A servo motor passes through a window in a thin cast hood, and the gap between them must be kept shut against welding dust and oil mist without the hood carrying the motor. The window is 68 mm square with R18 corners, in a wall 2.5 mm thick whose opening narrows inward by 5° a side; the motor's body, centred in it, is an octagon, 60 mm across its main sides and 58.5 mm across its cut corners. The seal is fitted from outside once the motor is in place, has to come off again for service, and is needed 3,000 times a year. On its way it passes a round socket, 16 mm across, that stands 10 mm out from one side of the motor outside the hood.

The gap is about 4 mm at the sides and much wider at the corners, so a cord or a flat gasket won't fill it. I mould a collar in nitrile rubber, which stands oil, with the window's shape outside and the motor's octagon inside.

The plug part is 68.6 mm wide at the wall's outer face, 0.3 mm oversize a side, and tapers by the same 5° as the window, so it wedges tight when pressed in. It is 4 mm deep and so reaches past the 2.5 mm wall. A flange 2 mm thick overlaps the hood by 3 mm all round; it stops the collar and gives a grip for pulling it out.

Inside, most of the bore is 59.4 mm, 0.3 mm undersize a side. At the sides that leaves 4.6 mm of rubber in the 4 mm gap, a squeeze of 13%, which seals on both the wall and the motor. The last 1 mm is a lip of 57 mm, which stretches by 60/57, about 5%, and seals on the motor a second time. To pass the socket, the lip stretches from 186 to 209 mm round, or 12%, which nitrile rubber takes easily. Compression moulding in two halves that part on the flange gives this shape.

CAD program (FreeCAD, mm):

```python
"""Motor boot. A rubber collar that shuts the hood's window round the roll motor; its flange bears at z = 0"""

import math
import FreeCAD as App
import Part
from FreeCAD import Vector


def oblong(u0, u1, v0, v1, r):
    """The corner circles of a rounded rectangle."""
    return [(u1 - r, v0 + r, r), (u1 - r, v1 - r, r), (u0 + r, v1 - r, r), (u0 + r, v0 + r, r)]


def inset(corners, by):
    return [(u, v, r - by) for u, v, r in corners]


DRAFT = 1.5
HEAD = {3: (5.5, 2.5), 4: (7, 3), 5: (8.5, 4), 6: (10, 5), 8: (13, 6), 10: (16, 8), 12: (18, 10), 16: (24, 14)}  # ISO 4762: head, key
ROLL_MOTOR = {"frame": 60, "circle": 70, "screw": 5}
HOOD_WINDOW = oblong(-34, 34, -34, 34, 18)
BOOT_FLANGE, BOOT_DEEP, BOOT_SQUEEZE, BOOT_LIP, BOOT_STRETCH = 2, 4, 0.3, 1, 3  # its lip is stretched 5% over the motor


def outline(corners, level):
    """The wire of arcs and straight runs round the corner circles of a rounded rectangle."""
    arcs = []
    for i, (u, v, r) in enumerate(corners):
        angles = [math.radians(90 * i + a) for a in (-90, -45, 0)]
        arcs.append([Vector(u + r * math.cos(a), v + r * math.sin(a), level) for a in angles])
    edges = []
    for arc, after in zip(arcs, arcs[1:] + arcs[:1]):
        edges += [Part.Arc(*arc).toShape(), Part.LineSegment(arc[-1], after[0]).toShape()]
    return Part.Wire(edges)


def pad(corners, start, end, draft):
    """A block from one level to another, drafted toward its end."""
    by = abs(end - start) * math.tan(math.radians(draft))
    return Part.makeLoft([outline(corners, start), outline(inset(corners, by), end)], True, True)


def motor_frame(motor, start, end, less=0):
    """The square frame, with its corners cut away for the flange's screws."""
    side = motor["frame"] - less
    across = motor["circle"] - HEAD[motor["screw"]][0] - 3 - less
    frame = Part.makeBox(side, side, end - start, Vector(-side / 2, -side / 2, start))
    corners = Part.makeBox(across, across, end - start, Vector(-across / 2, -across / 2, start))
    corners.rotate(Vector(0, 0, 0), Vector(0, 0, 1), 45)
    return frame.common(corners)


boot = pad(inset(HOOD_WINDOW, -3), 0, -BOOT_FLANGE, DRAFT)
boot = boot.fuse(pad(inset(HOOD_WINDOW, -BOOT_SQUEEZE), 0, BOOT_DEEP, 5))
boot = boot.cut(motor_frame(ROLL_MOTOR, -BOOT_FLANGE, BOOT_DEEP, BOOT_STRETCH))
boot = boot.cut(motor_frame(ROLL_MOTOR, -BOOT_FLANGE, BOOT_DEEP - BOOT_LIP, 2 * BOOT_SQUEEZE))

result = boot.removeSplitter()
Part.show(result)
```
